This part carries a stepper motor behind the 1.5 mm steel front wall of a lab pump and keeps spilled liquid out of the case.

Datum: the wall's inside face, on the shaft axis.

- Motor: face 30 mm behind; pilot 38.1 mm, 1.6 mm long; four holes on a 47.14 mm square; 1.05 kg, centre of mass 38 mm behind its face.
- Coupling: 18 mm across from 25 to 12.5 mm behind, then 15 mm across to the front.
- Shaft seal, 15 × 26 × 7, running on the 15 mm length.
- Wall: 30.6 mm hole, with 4.5 mm holes on 30 and 47.14 mm squares.
- A plastic plate from 1.5 to 5.5 mm in front has a 30.15 mm bore and must be centred on the shaft. Its four screws come through the 47.14 mm square.

Torque is 1.9 N m at most. We make 3,000 a year.

Motor, seal and plate must share one axis, so one solid piece locates all three. Its cross-section is constant apart from the ends: a 46 mm round with four 10 mm arms reaching the motor's holes. That suits an aluminium extrusion, sawn to length and turned only where it locates something.

At the back a 38.12 mm register, 2 mm deep, takes the motor's pilot. At the front a 30 mm nose passes through the wall with clearance and centres the plate. It is 5.3 mm long, so it stops 0.2 mm short of the plate's front.

The seal's 26 mm seat opens forwards and ends 11 mm behind the wall, where the bore steps down to 22 mm. This step stops the seal, and the bore clears the coupling by 2 mm all round.

The seal closes only the way along the shaft. Round the nose the plate's bore leaves a gap of 0.075 mm, and left open it would let spilled liquid seep behind the plate and on through the wall's hole. The nose's 0.5 mm chamfer leaves a groove 0.7 mm deep at the plate's front: once the plate is screwed on, this is filled all round with neutral-cure silicone sealant, wiped level with the plate. The sealant is an alkoxy type, which spares the plate's plastic. Whoever takes the plate off cuts this bead and lays a new one afterwards.

The motor's weight bends the joint by 10.3 N × 68 mm = 0.7 N m, which is light work for four M4 screws on the 30 mm square. All threads are 10 mm deep.

CAD program (CadQuery, mm):

```python
"""Motor mount. z = 0 is the inside of the front wall. The motor's pilot sits in its back; its nose centres the mounting plate, and the bore behind the nose holds the shaft seal."""

from math import hypot
import cadquery as cq

MOTOR_PITCH = 47.14
MOTOR_PILOT = 38.1
MOUNT_L, MOUNT_D, MOUNT_BORE, MOUNT_ARM, MOUNT_PITCH, MOUNT_TAP = 30, 46, 22, 10, 30, 10
NOSE_D, NOSE_L, REGISTER_L, SEAL, SEAL_AT = 30, 5.3, 2, (15, 26, 7), 11  # shaft seal: shaft, bore, width
SNUG = 0.01
MOTOR_HOLES = [(x * MOTOR_PITCH / 2, y * MOTOR_PITCH / 2) for x in (-1, 1) for y in (-1, 1)]
MOUNT_HOLES = [(x * MOUNT_PITCH / 2, y * MOUNT_PITCH / 2) for x in (-1, 1) for y in (-1, 1)]


def rounds(places, d, z0, z1):
    """Plain holes, or pins, from z0 to z1."""
    return cq.Workplane("XY", origin=(0, 0, z0)).pushPoints(places).circle(d / 2).extrude(z1 - z0)


def mount_body():
    diagonal = cq.Plane(origin=(0, 0, 0), xDir=(1, 1, 0), normal=(0, 0, 1))
    body = cq.Workplane(diagonal).circle(MOUNT_D / 2).extrude(-MOUNT_L)
    for angle in (0, 90):
        arm = cq.Workplane(diagonal).slot2D(hypot(MOTOR_PITCH, MOTOR_PITCH) + MOUNT_ARM, MOUNT_ARM, angle)
        body = body.union(arm.extrude(-MOUNT_L))
    # the corners where the arms meet the round body
    body = (
        body.edges("|Z")
        .filter(lambda e: hypot(e.Center().x, e.Center().y) < MOUNT_D / 2 + 1)
        .fillet(3)
    )
    return body.cut(rounds([(0, 0)], MOUNT_BORE, -MOUNT_L, 0))


mount = (
    mount_body()
    .union(rounds([(0, 0)], NOSE_D, 0, NOSE_L))
    .cut(rounds([(0, 0)], SEAL[1], -SEAL_AT, NOSE_L))
    # the outer chamfer leaves a groove at the plate's front, filled with silicone sealant once the plate is on
    .faces(">Z").edges().chamfer(0.5)
    .cut(rounds([(0, 0)], MOTOR_PILOT + 2 * SNUG, -MOUNT_L, REGISTER_L - MOUNT_L))
    .cut(rounds(MOTOR_HOLES + MOUNT_HOLES, 4, -MOUNT_TAP, 0))
    .cut(rounds(MOTOR_HOLES, 4, -MOUNT_L, MOUNT_TAP - MOUNT_L))
)

result = mount
```
